This part holds a servo motor in line with the ball screw of a shake table. All positions are from the screw's axis.

- Mount: two upright cheeks, each 12.7 mm thick, with outer faces 101.6 mm apart. Their ends have M5 threads on an 88.9 mm square, and two 4 mm pins at ±44.45 mm, level with the axis, standing out 4.5 mm.
- Motor: 58 mm square flange, 8 mm thick; pilot 40 mm across and 2.5 mm high; four M4 screws, 16 mm long, on a 63 mm circle at 45 degrees. It weighs 1.7 kg and is 152 mm long.
- A 40 mm coupling begins 10.5 mm in front of the motor's flange face.
- The base plate lies 50.8 mm below, and a moving stage passes 54 mm above.
- Torque: 2.5 N m, reversing.
- The motor must come off and return without realignment.

Alignment has to come from the pins and the pilot alone. The plate is therefore 100.6 mm high and hangs 0.5 mm clear of the base, which could otherwise push it off line. The pin holes are reamed to 4.05 mm and the pilot bore to 40 mm H7, so the motor returns to the same place.

The coupling leaves 10.5 mm; I use 9.5 mm. The M4 screws pass through the motor's flange and find 8 mm of thread, twice their diameter, so no nuts are needed on the hidden side. The four M5 screws go in from the motor's side with their heads sunk, outside the 58 mm flange.

Torque and weight are small for a plate of this size. It is milled from 6061, with the pilot bore chamfered at both ends and the fits kept free of anodising.

The part in build123d (millimetres):

```python
"""Motor plate. The screw's axis is z, y is up, and the motor's flange lies against z = 0."""

import math
from build123d import *

EDGE = 0.5
LEAD_IN = 0.5
CLEAR = {3: 3.4, 4: 4.5, 5: 5.5, 6: 6.6}
COUNTERBORE = {5: (9.5, 5.2), 6: (10.5, 6.2)}
PIN_D = 4
PIN_L = 12
DOWEL_PLAY = 0.05
PIN_SEAT = 7.5
PLATE_PIN_HOLE = PIN_L - PIN_SEAT + 1
REAM_STOCK, REAM_SHORT = 0.2, 1
AXIS_H = 50.8
MOUNT_W = 2 * AXIS_H
MOTOR_PLATE_T = 9.5
CHEEK_T = 12.7
MOUNT_HOLES = MOUNT_W - CHEEK_T
MOUNT_GAP = 0.5  # the motor plate hangs on its pins, clear of the base
MOTOR_PILOT = 40
MOTOR_PCD = 63
UP = (0, 0, 0)
DOWN = (180, 0, 0)
ON, UNDER = (Align.CENTER, Align.CENTER, Align.MIN), (Align.CENTER, Align.CENTER, Align.MAX)
SIDES = (-1, 1)


def at(x, y, z, turn=UP):
    return Location((x, y, z), turn)


def corners(w, l, x=0, y=0):
    return [(x + i * w / 2, y + j * l / 2) for i in SIDES for j in SIDES]


def bolt_circle(d, start=0):
    return [(d / 2 * math.cos(math.radians(a)), d / 2 * math.sin(math.radians(a))) for a in range(start, 360, 90)]


MOTOR_SCREWS = bolt_circle(MOTOR_PCD, 45)
MOUNT_SCREWS, MOUNT_PINS = corners(MOUNT_HOLES, MOUNT_HOLES), [(s * MOUNT_HOLES / 2, 0) for s in SIDES]


def disc(d, z0, z1, mode=Mode.ADD):
    with Locations((0, 0, z0)):
        Cylinder(d / 2, z1 - z0, align=ON, mode=mode)


def bored(places, d, depth):
    with Locations(*places):
        Cylinder(d / 2, depth, align=UNDER, mode=Mode.SUBTRACT)


def drilled(places, d, depth):
    """A blind hole that ends in the point of a 140 degree drill."""
    bored(places, d, depth)
    with Locations(*[p * at(0, 0, -depth, DOWN) for p in places]):
        Cone(d / 2, 0, d / 2 * math.tan(math.radians(20)), align=ON, mode=Mode.SUBTRACT)


def reamed(places, d, depth):
    drilled(places, round(d) - REAM_STOCK, depth + REAM_SHORT)
    bored(places, d, depth)
    sunk(places, d, d + 0.6)


def counterbored(places, m, through, seat=None):
    bored(places, CLEAR[m], through)
    bored(places, COUNTERBORE[m][0], seat or COUNTERBORE[m][1])


def sunk(places, d, mouth):
    """A 90 degree countersink or lead-in on a hole of diameter d."""
    with Locations(*places):
        Cone(d / 2, mouth / 2, (mouth - d) / 2, align=UNDER, mode=Mode.SUBTRACT)


def rims(part):
    """The outer edges of the lowest and the highest face."""
    faces = part.faces().filter_by(Plane.XY).sort_by(Axis.Z)
    return faces[0].outer_wire().edges() + faces[-1].outer_wire().edges()


with BuildPart() as plate:
    Box(MOUNT_W, MOUNT_W - 2 * MOUNT_GAP, MOTOR_PLATE_T, align=ON)
    chamfer(rims(plate), EDGE)
    disc(MOTOR_PILOT, 0, MOTOR_PLATE_T, Mode.SUBTRACT)  # H7
    sunk([at(0, 0, MOTOR_PLATE_T), at(0, 0, 0, DOWN)], MOTOR_PILOT, MOTOR_PILOT + 2 * LEAD_IN)
    bored([at(x, y, 0, DOWN) for x, y in MOTOR_SCREWS], 4, MOTOR_PLATE_T)
    counterbored([at(x, y, 0, DOWN) for x, y in MOUNT_SCREWS], 5, MOTOR_PLATE_T)
    reamed([at(x, y, MOTOR_PLATE_T) for x, y in MOUNT_PINS], PIN_D + DOWEL_PLAY, PLATE_PIN_HOLE)

result = plate.part
```
